This finger reaches sideways from a gripper jaw to a paper cup. Datum: tool axis at x = 0, gripping plane at y = 0, jaw top at z = 0. Your part lies on the −y side.

The jaw has M4 threads at x = ±8, y = −11, and 3 mm dowels standing 4 mm high at (0, −4) and (−15, −12). The cup's axis is at x = 97, y = 2; the cup is 66.8 mm across at z = 0 and narrower above. Only a contact pad may touch it. That pad hangs down from z = 1, is 26 mm wide with its back at y = −38.5, and has M3 threads at x = 97 ± 9, y = −35.3.

A spoon blade, 27 × 6 mm, stands at z = 10 against the gripping plane, with M3 threads at x = ±8, y = −3. Its screws must not foul the jaw. The pad pushes outward with up to 133 N. We build 3,000 a year.

Jaw and blade lie 10 mm apart, so a flat 10 mm plate fills the space. In 6061-T6 the outline is laser-cut, then the seats are milled and the dowel holes reamed.

The foot is 20 mm wide. From it the arm slants outward and round the cup, with a 34 mm radius hollow that stays about 0.5 mm off the card. The weakest section runs through the screw holes at x = 8: 133 × 89 = 11.8 N m on about 250 mm³ gives 47 MPa, far below yield.

A recess 1 mm deep locates the pad and takes its push. The pad's screws are countersunk from the far face. The blade's screws come from the jaw side, in seats 5.3 mm deep that hide their heads and open to the finger's edge.

The two dowels stand 17 mm apart, their middle 104.5 mm from the cup's axis. They take the turning moment, 133 × 0.1045 = 13.9 N m, with about 820 N each. The M4 screws only clamp.

The model, in FreeCAD:

```python
"""Right cup finger."""

import FreeCAD as App
import Part
from FreeCAD import Vector
from math import radians, sin, tan

THREADS = {2: (0.4, 2.4, 3.8, 1.5), 3: (0.5, 3.4, 5.5, 2.5), 4: (0.7, 4.5, 7, 3), 5: (0.8, 5.5, 8.5, 4), 6: (1, 6.6, 10, 5), 8: (1.25, 8.5, 13, 6), 10: (1, 11, 16, 8), 16: (1.5, 17, 24, 14)}
FINGER = 10
FINGER_SCREWS = ((-8, 11), (8, 11))
FINGER_DOWELS = ((0, 4), (15, 12))  # in the jaw
FINGER_DOWEL_HOLE = (3.03, 4.5)
FINGER_OUTLINE = ((-19, 0), (56, 0, -4), (69, 21, -8), (97, 37.1, -34), (119, 24.4), (128, 24.4, -1), (128, 30, -1), (111, 44.5, -2), (76, 44.5, -2), (36, 20, -8), (-19, 20, -1))
PAD = (26, 28, 38.5)  # hollowed to the cup's cone: wide, long from the finger toward the rim, its back from the jaw's gripping face
PAD_CORNER = 3
PAD_RECESS = (1, 0.1)  # locates it in the finger: deep, play a side
PAD_SCREW = (3, 16, 6.9)  # across, long, countersink
PAD_SCREW_AT = (9, 35.3)  # from the pad's middle, from the gripping face
BLADE = (27, 6, 48)
BLADE_Y = BLADE[1] / 2  # the blades meet when the jaws are shut
BLADE_SEAT = (7, 5.3)  # open to the finger's edge
BLADE_SCREW_X = 8
CUP_AT = (97, 176)  # its axis from the tool's, its bottom from the tool face


def corners(points):
    """Start, middle and end of each corner. A third value cuts it: a chamfer if positive, a radius if negative."""
    found = []
    for before, here, after in zip([points[-1], *points[:-1]], points, [*points[1:], points[0]]):
        at, size = Vector(here[0], here[1], 0), here[2] if len(here) > 2 else 0
        back = (Vector(before[0], before[1], 0) - at).normalize()
        on = (Vector(after[0], after[1], 0) - at).normalize()
        half = back.getAngle(on) / 2
        leg = size if size >= 0 else -size / tan(half)
        found.append((at + back * leg, at + (back + on).normalize() * (size - size / sin(half)) if size < 0 else None, at + on * leg))
    return found


def outline(points):
    turns = corners(list(points))
    edges = []
    for (start, middle, end), following in zip(turns, turns[1:] + turns[:1]):
        if middle is not None:
            edges.append(Part.Arc(start, middle, end).toShape())
        elif not start.isEqual(end, 1e-6):
            edges.append(Part.LineSegment(start, end).toShape())
        if not end.isEqual(following[0], 1e-6):
            edges.append(Part.LineSegment(end, following[0]).toShape())
    return Part.Face(Part.Wire(edges))


def lean(length, degrees):
    return length * tan(radians(degrees))


def reamed(d, depth, at):
    """A blind dowel hole with its drilled hole, upward from its mouth."""
    core, deep = round(d - 0.2, 1), depth + 0.6
    hole = Part.makeCylinder(d / 2, depth, at)
    drilled = Part.makeCylinder(core / 2, deep, at)
    tip = Part.makeCone(core / 2, 0, lean(core / 2, 20), at + Vector(0, 0, deep))
    return hole.multiFuse([drilled, tip])


PAD_SCREWS = [(side * PAD_SCREW_AT[0], PAD_SCREW_AT[1]) for side in (-1, 1)]


def pad_blank(play, height, deep=15):
    """Before it is hollowed for the cup."""
    wide = PAD[0] + 2 * play
    blank = Part.makeBox(wide, deep, height, Vector(CUP_AT[0] - wide / 2, PAD[2] + play - deep, 0))
    upright = [e for e in blank.Edges if abs(e.Vertexes[0].Z - e.Vertexes[1].Z) > height / 2]
    return blank.makeFillet(PAD_CORNER, upright)


hand = -1

finger = outline(FINGER_OUTLINE).extrude(Vector(0, 0, FINGER))
finger = finger.cut(pad_blank(PAD_RECESS[1], PAD_RECESS[0]))

holes = []
for x, y in PAD_SCREWS:
    r, sink_r = THREADS[3][1] / 2, PAD_SCREW[2] / 2
    sink = sink_r - r  # 90 degree countersink
    holes.append(Part.makeCylinder(r, FINGER, Vector(CUP_AT[0] + x, y, 0)))
    holes.append(Part.makeCone(r, sink_r, sink, Vector(CUP_AT[0] + x, y, FINGER - sink)))
for x, y in FINGER_SCREWS:
    holes.append(Part.makeCylinder(THREADS[4][1] / 2, FINGER, Vector(x, y, 0)))
for x in (-BLADE_SCREW_X, BLADE_SCREW_X):
    holes.append(Part.makeCylinder(THREADS[3][1] / 2, FINGER, Vector(x, BLADE_Y, 0)))
    holes.append(Part.makeCylinder(BLADE_SEAT[0] / 2, BLADE_SEAT[1], Vector(x, BLADE_Y, 0)))
for x, y in FINGER_DOWELS:
    holes.append(reamed(*FINGER_DOWEL_HOLE, Vector(hand * x, y, 0)))
for hole in holes:
    finger = finger.cut(hole)
finger = finger.removeSplitter()

if hand < 0:
    finger = finger.mirror(Vector(0, 0, 0), Vector(0, 1, 0))

result = finger
Part.show(result)
```
